Four LC fibre plugs enter an optical module through this part, which passes their pull to the case. Datum, in mm: middle of the port face, x inward.

- Ports to IEC 61754-20 at y ±3.7, z ±3.125, latches facing outward. Plug frames are 4.56 square; ears 4.3 wide catch 8.6 behind the plug's front, which stops at x 13.7.
- Cord pull: 125 N in all.
- Case: keys at x 12.7 to 13.7, inner faces at y ±6.9, in a bay 15.6 wide and 11.1 high. Between y ±6.9 the shell's floor is open and the cover's roof rises to z 6.15, as far back as x 14.85. Ahead of x 8.95 the case has no sides, only the cover's roof, which starts at x 6.7 with its underside at z 6.15.
- Behind x 14.85 the case narrows to 14 x 11.1, where a conductive gasket must seal round the part.
- Four receptacles: barrels 2.88 in diameter, flanges seated at x 16.3.
- A release slider stops against it at x 8.8, y 8.65 to 9.15.
- An M1.6 screw at x 18.1 clamps it to a boss at z -2.7.
- Envelope 18.35 wide, z -6.25 to 6.75.
- 50,000 a year.

A 4.56 mm plug in a 4.69 mm port has 0.065 mm a side, but casting draft of 0.5 degrees over 13.7 mm takes 0.12. So the block is die cast in zinc with slightly larger ports, and three lands in each are milled to 4.69. The receptacle seats are reamed to 2.9 in the same set-up, which keeps port and ferrule in line. Nickel plating follows. A layer of 0.01 mm would use up the 0.02 mm between seat and barrel, so 2.9 and 4.69 are the sizes when plated, and seats and lands are first cut larger by twice the layer.

Side windows open outward for slides. Their catching edges lie at x 4.8, which is 8.9 from the plug's stop, so the ears click with 0.3 mm to spare. The slot ahead is 3.3 wide and holds 4.3 mm ears by 0.5 a side.

Lugs reach y 7.7, so they overlap each key by 0.8 mm over a height of 11 mm: 125 / (2 x 0.8 x 11) = 7 MPa bearing. A spigot 13 x 10.1 mm leaves 0.5 mm all round for the gasket, and a tail behind it takes the screw.

The part in CadQuery (millimetres):

```python
"""Port block. Origin in the middle of the port face. The ports' lands and the receptacles' seats are cast with stock and cut in one set-up."""

from math import radians, tan
import cadquery as cq

HALF_W = 18.35 / 2
FACE_X, STEP_X, JOINT_X = -34, -27.3, -25.2  # port face, cover's front edge, port block's shoulders; these, PORT_Z, TAIL_Z and EAVES are places in the whole module
DRAFT, SEAT_DRAFT, LEAD_ANGLE = 1, 0.5, 15
EDGE_R = 0.3
CORNER_R = 0.5
FIT = 0.05
PLAY = 0.1
GAP = 0.15
PORT_Y, PORT_Z, LC_PITCH, PORT_W, PORT_R = 3.7, -0.9, 6.25, 4.69, 0.2
LAND_W, LAND_STOCK, PORT_CUTTER = 1.6, 0.35, 3
CATCH = 4.8
WINDOW_END = 7.6
PORT_DEPTH = 13.7
LEVER_W, EARS_W, SLOT_W, EARS_Y = 3.5, 4.6, 3.3, 8.1
BLOCK_BOTTOM, BLOCK_TOP, NOTCH_L, NOTCH_R = -6.15, 6.35, 3, 1.6
MARK_X, MARK_Y, MARK_D, MARK_DEPTH = 3.3, 5.6, 2.1, 0.25
RELIEF, RELIEF_Y, RELIEF_Z = 0.15, 2.4, 5.85
BLOCK_L, TENON_Y, LUG_Y, SPIGOT_L, SEAT_D = 14.7, 6.8, 7.7, 1.6, 2.9
TAIL_L, TAIL_W, TAIL_Z = 3.4, 3.2, (-3.6, 0.1)
FLANGE_X = FACE_X + BLOCK_L + SPIGOT_L
RING_Y = 7
BAY_H = 5.55
EAVES = 5.25
KEY_T = 1
RING_GAP = 0.5
CLEAR_D = 1.8
TAIL_SCREW_X = FLANGE_X + TAIL_L - TAIL_W / 2
SIDES = (-1, 1)
PORTS = [(s * PORT_Y, row * LC_PITCH / 2) for row in SIDES for s in SIDES]


def run(height, angle):
    """How far a face that leans by the angle moves over its height."""
    return abs(height) * tan(radians(angle))


def both_sides(corners):
    """Half an outline, closed by its mirror image."""
    return corners + [(u, -v) for u, v in reversed(corners)]


def pad(xs, half_w, zs, draft=0):
    """A rectangle at zs[0], extruded with draft to zs[1]."""
    level = cq.Plane((0, 0, zs[0]), (1, 0, 0), (0, 0, zs[1] - zs[0]))
    return (
        cq.Workplane(level)
        .center(sum(xs) / 2, 0)
        .rect(xs[1] - xs[0], 2 * half_w)
        .extrude(abs(zs[1] - zs[0]), taper=draft)
    )


shoulder, rows = JOINT_X - FACE_X, [row * LC_PITCH / 2 for row in SIDES]
square, tail_zs = (PORT_Y - PORT_W / 2, PORT_Y + PORT_W / 2), [z - PORT_Z for z in TAIL_Z]

lead_x = PORT_W / 2 + 2 * PLAY
lead_end = lead_x - run(PORT_DEPTH, LEAD_ANGLE)
lead = (
    cq.Workplane("XZ")
    .polyline([(lead_x, 0), (lead_end, PORT_DEPTH), (lead_end, 0)])
    .close()
    .extrude(LAND_W, both=True)
)
land = pad((PORT_W / 2 - LAND_STOCK, PORT_W / 2 + 1), LAND_W / 2, (PORT_DEPTH, 0), SEAT_DRAFT).cut(lead)

# the square for the plug's frame has draft; three milled lands hold the plug at size, against the outer shoulders
port = (
    pad((square[0] - GAP, square[1] + PLAY), PORT_W / 2 + PLAY, (0, PORT_DEPTH), SEAT_DRAFT)
    .edges("not #Z")
    .fillet(PORT_R)
)
for turn in (90, 180, 270):
    port = port.cut(land.rotate((0, 0, 0), (0, 0, 1), turn).translate((PORT_Y, 0, 0)))
port = port.union(pad(square, PORT_W / 2, (0, PORT_DEPTH)).edges("|Z").fillet(PORT_CUTTER / 2))
# a channel for the plug's lever and one for its ears
port = port.union(pad((PORT_Y, EARS_Y), LEVER_W / 2, (0, PORT_DEPTH), SEAT_DRAFT))
port = port.union(pad((TENON_Y, EARS_Y), EARS_W / 2, (0, WINDOW_END), SEAT_DRAFT))

plan = [(0, TENON_Y), (NOTCH_L, TENON_Y), (NOTCH_L, HALF_W), (shoulder, HALF_W), (shoulder, TENON_Y), (BLOCK_L, TENON_Y)]
block = (
    cq.Workplane("XY", origin=(0, 0, BLOCK_BOTTOM))
    .polyline(both_sides(plan))
    .close()
    .extrude(BLOCK_TOP - BLOCK_BOTTOM)
)
block = (
    block.edges("|Z")
    .filter(lambda e: abs(e.Center().x - NOTCH_L) < FIT and abs(e.Center().y) < TENON_Y + FIT)
    .fillet(NOTCH_R)
)
block = (
    block.edges("|Z")
    .filter(lambda e: abs(e.Center().x - NOTCH_L) < FIT and abs(e.Center().y) > HALF_W - FIT)
    .fillet(EDGE_R)
)
block = block.edges("not |Z").filter(lambda e: e.Center().x < shoulder - FIT).fillet(0.2)

# the roof steps down under the cover; lugs stand on the shell's floor before and behind the keys
block = block.cut(pad((STEP_X - FACE_X - GAP, BLOCK_L), HALF_W, (EAVES - FIT - PORT_Z, BLOCK_TOP + 1)))
for xs in ((shoulder, PORT_DEPTH - KEY_T - 2 * PLAY), (PORT_DEPTH, BLOCK_L)):
    block = block.union(pad(xs, LUG_Y, (-BAY_H, BAY_H - PLAY)))
spigot = (
    cq.Workplane("YZ", origin=(BLOCK_L, 0, 0))
    .rect(2 * (RING_Y - RING_GAP), 2 * (BAY_H - RING_GAP))
    .extrude(SPIGOT_L)
    .edges("|X")
    .fillet(EDGE_R)
)
tail = pad((BLOCK_L, BLOCK_L + SPIGOT_L + TAIL_L), TAIL_W / 2, tail_zs).edges("|Z").fillet(CORNER_R)
block = block.union(spigot).union(tail)
tail_h = tail_zs[1] - tail_zs[0]
block = block.cut(
    cq.Workplane(
        obj=cq.Solid.makeCone(
            CLEAR_D / 2,
            CLEAR_D / 2 + run(tail_h, DRAFT),
            tail_h,
            cq.Vector(TAIL_SCREW_X - FACE_X, 0, tail_zs[0]),
            cq.Vector(0, 0, 1),
        )
    )
)

for row in rows:
    for turn in (0, 180):
        place = cq.Plane.named("YZ").location * cq.Location((0, row, 0), (0, 0, 1), turn)
        block = block.cut(cq.Workplane(obj=port.val().moved(place)))

# shallow reliefs beside the middle wall
relief_y = (square[0] + FIT, RELIEF_Y)
block = block.cut(
    cq.Workplane("YZ")
    .pushPoints([(s * sum(relief_y) / 2, (BLOCK_BOTTOM + RELIEF_Z) / 2) for s in SIDES])
    .rect(relief_y[1] - relief_y[0], RELIEF_Z - BLOCK_BOTTOM)
    .extrude(RELIEF)
)

# side windows, whose front edges catch the ears
window = (
    cq.Workplane("XZ")
    .polyline(both_sides([(0, SLOT_W / 2), (CATCH, SLOT_W / 2), (CATCH, EARS_W / 2), (WINDOW_END, EARS_W / 2)]))
    .close()
    .extrude(HALF_W - EARS_Y + PLAY, both=True)
)
for row in rows:
    for s in SIDES:
        block = block.cut(window.translate((0, s * HALF_W, row)))

block = block.cut(
    cq.Workplane("YZ", origin=(PORT_DEPTH, 0, 0))
    .pushPoints(PORTS)
    .circle(SEAT_D / 2)
    .extrude(BLOCK_L + SPIGOT_L - PORT_DEPTH)
)

# two pointed dimples in the roof
for s in SIDES:
    roof = cq.Workplane("XY", origin=(MARK_X, s * MARK_Y, BLOCK_TOP - MARK_DEPTH))
    dimple = roof.circle(MARK_D / 2).extrude(MARK_DEPTH)
    point = (
        roof.rect(MARK_D / 2 - FIT, MARK_D / 2 - FIT, centered=False)
        .extrude(MARK_DEPTH)
        .edges("|Z")
        .fillet(0.2)
    )
    block = block.cut(dimple.union(point))

result = block
```
